A hand torque of up to 3 Nm has to become 5.7 kN of push on the three jaws of a small drill chuck, with a 3 mm tube electrode passing through the middle; that is this part's job, and 3,000 are made a year. It screws into the body's M7 x 1 left-hand nut, which runs 9 mm back from the body's front face and opens into a 7.4 mm chamber ending at 14.5 mm; with the jaws open it stops on that face, and it travels 4.5 mm forward. In the open setting the jaws' shoulders rest 6 mm ahead of the face, 120 degrees apart, each with a neck 1.5 mm wide and 1.9 mm long and a foot 3.16 mm wide and 1.3 mm thick that must slide 1.73 mm radially and be pulled back. The end that meets the jaws runs in an 11 mm guide bore, in grease, with 30 A passing from nut to jaws.

The tube's passage takes the middle out of a 7 mm screw, so strength comes first. With a 3.2 mm hole and a 5.6 mm neck, 16.6 mm² remain: 5,700 / 16.6 = 340 MPa, or 380 with the torsion. I turn it from 42CrMo4 and harden it to 52 HRC. It stays bare for the current.

The stem is 13.5 mm long, the nut's 9 plus 4.5 of travel, and clears the chamber's end by 1 mm. The neck has 0.5 mm corner radii.

The head is 10.96 mm across and 6 mm long. Its ground face pushes all three jaws, so one plane sets their height. Three radial T-slots, open to the rim, have a 1.7 mm neck under a 1.8 mm lip, which gives the foot 0.1 mm of play. The room below is 4.7 x 1.6 mm; its 0.75 mm corner radii leave 3.2 mm flat for the foot. A 60 degree funnel in the slots' floor, 3.9 mm wide, leads the tube into the passage.

The part in CadQuery (millimetres):

```python
"""Lead screw. z = 0 is the face that pushes the jaws, and z runs back along the stem; with the jaws open, the body's front face is at z = 6."""

import cadquery as cq

JAWS = 3
JAW_ANGLES = [360 / JAWS * k for k in range(JAWS)]
FIT = 0.04
EDGE = 0.3
SCREW_D = 7
STEM_L = 13.5
SCREW_RELIEF_D, SCREW_RELIEF_W, SCREW_RELIEF_R = 5.6, 2, 0.5
PASSAGE_D, HEAD_H = 3.2, 6
T_NECK, T_LIP, T_ROOM_W, T_ROOM_H, T_ROOM_R = 1.7, 1.8, 4.7, 1.6, 0.75  # T-slots
LIP_BORE, FUNNEL_D, FUNNEL_ANGLE = 4.2, 3.9, 60  # lead-in for the electrode, in their floor
GUIDE_BORE = 11
HEAD_D = GUIDE_BORE - FIT


def rim(part, d, z):
    """The round edge of that diameter at that height."""
    return part.edges("%CIRCLE").filter(lambda e: abs(e.radius() - d / 2) + abs(e.Center().z - z) < 0.01)


relief_z = HEAD_H + SCREW_RELIEF_W
screw = (
    cq.Workplane("XZ")
    .polyline([(0, 0), (HEAD_D / 2, 0), (HEAD_D / 2, HEAD_H), (SCREW_RELIEF_D / 2, HEAD_H), (SCREW_RELIEF_D / 2, relief_z),
               (SCREW_D / 2, relief_z), (SCREW_D / 2, HEAD_H + STEM_L), (0, HEAD_H + STEM_L)])
    .close()
    .revolve(360, (0, 0), (0, 1))
    .faces("<Z").workplane(origin=(0, 0, 0))
    .cboreHole(PASSAGE_D, LIP_BORE, T_LIP + T_ROOM_H)
)
screw = (
    rim(screw, HEAD_D, 0)
    .add(rim(screw, HEAD_D, HEAD_H))
    .add(rim(screw, PASSAGE_D, HEAD_H + STEM_L))
    .chamfer(EDGE)
)
screw = rim(screw, SCREW_D, HEAD_H + STEM_L).chamfer((SCREW_D - SCREW_RELIEF_D) / 2)
screw = rim(screw, SCREW_RELIEF_D, HEAD_H).add(rim(screw, SCREW_RELIEF_D, relief_z)).fillet(SCREW_RELIEF_R)

# T-slots for the jaws' feet
room = cq.Sketch().rect(T_ROOM_W, T_ROOM_H).vertices().fillet(T_ROOM_R)
slot = (
    cq.Workplane("YZ")
    .rect(T_NECK, 2 * T_LIP)
    .extrude(HEAD_D)
    .union(cq.Workplane("YZ", origin=(0, 0, T_LIP + T_ROOM_H / 2)).placeSketch(room).extrude(HEAD_D))
)
for a in JAW_ANGLES:
    screw = screw.cut(slot.rotate((0, 0, 0), (0, 0, 1), a))

# lead-in for the electrode
screw = (
    screw.copyWorkplane(cq.Workplane("YX", origin=(0, 0, T_LIP + T_ROOM_H)))
    .cskHole(PASSAGE_D, FUNNEL_D, FUNNEL_ANGLE, HEAD_H)
)

result = screw
```
